12,000 a year of the catch wheel in a robot joint's brake. It sits loosely on a 25 mm motor shaft, squeezed between two friction rings, 26 mm inside and 40 outside, which turn with the shaft. When power drops, a pin rises beside it and stops it, and the shaft then slips to rest between the rings.

The pin's axis is 34 mm from the shaft's. Released, only its 3 mm stem stands at the wheel's level, and the wheel must pass it. Set, a collar 10 mm across and 2 mm high stands there instead. It needs 4.6 ms to rise, with the shaft at up to 3,030 rpm. The wheel should let the shaft turn as little as possible before it is caught.

The friction rings slip at 5.2 N m at the most. Surroundings are dry.

Three arms settle the timing. At 3,030 rpm the shaft turns 18° in a millisecond, so about 5 ms lie between two arms once the widths of arm and collar are taken off. Four arms would leave less than 4 ms, and the pin could fail to get up. Two would let the shaft run on for half a turn.

The arms end at 32 mm radius, which clears the stem by 0.5 mm and overlaps the collar by 3 mm. Each tapers from 9 mm to 4 mm. With 5.2 N m taken at the tip, the force is 160 N and the bending stress at the hub about 80 MPa. That is the slip alone; the blow before it is far harder. At 3,030 rpm the wheel itself carries 0.28 J. If arm and pin together give about 0.08 mm per kN, an estimate, the force peaks near 2.7 kN and the stress at the hub near 1,300 MPa. The 1 mm corners where the arms meet the hub raise that about 1.7 times, to some 2,200 MPa at their surface. Hardened C45 breaks at about 1,600 MPa at 48 HRC, so the arms as drawn would yield there and could crack after repeated catches. They must be 12 mm wide at the hub instead of 9 mm, with 3 mm corners there. The stiffer arm then takes about 3.3 kN, but its corners see only about 1,300 MPa. That margin is still thin, and repeated catches at top speed must be tried before the piece goes into series.

The piece is blanked from 2 mm C45, as thick as the collar is high, then hardened and tempered to about 48 HRC for the blows on its arms, and blackened. The blackening is left without its usual oil and the wheel is fitted free of grease, as oil on the friction rings would let the brake slip too early and the robot's arm sink. The 40 mm hub matches the friction rings, and the 25.2 mm hole lets it turn on the shaft.

The part in FreeCAD (millimetres):

```python
"""Arm brake star. Its arms pass the brake pin's stem and strike its collar. At top speed 5 ms lie between two arms, and the pin rises in 4.6."""

import FreeCAD as App
import Part
from FreeCAD import Vector

STAR_T = 2
STAR_ARMS = 3
STAR_ROOT = 9
STAR_TIP = 4
PIN_ANGLE = 115
PIN_STEM = 3
shaft, hub, pin_r = 25, 40, 34

root, tip = hub / 2 - 1, pin_r - PIN_STEM / 2 - 0.5
origin, axis = Vector(0, 0, 0), Vector(0, 0, 1)

corners = [
    Vector(root, -STAR_ROOT / 2, 0),
    Vector(tip, -STAR_TIP / 2, 0),
    Vector(tip, STAR_TIP / 2, 0),
    Vector(root, STAR_ROOT / 2, 0),
]
arm = Part.Face(Part.makePolygon(corners + corners[:1])).extrude(Vector(0, 0, STAR_T))
arms = [arm.rotated(origin, axis, i * 360 / STAR_ARMS) for i in range(STAR_ARMS)]

star = Part.makeCylinder(hub / 2, STAR_T).multiFuse(arms).removeSplitter()
upright = [edge for edge in star.Edges if edge.BoundBox.ZLength > STAR_T / 2]
star = star.makeFillet(1, upright)
star = star.cut(Part.makeCylinder(shaft / 2 + 0.1, STAR_T))

# The pin stands midway between two arms
result = star.rotated(origin, axis, PIN_ANGLE + 180 / STAR_ARMS)
Part.show(result)
```
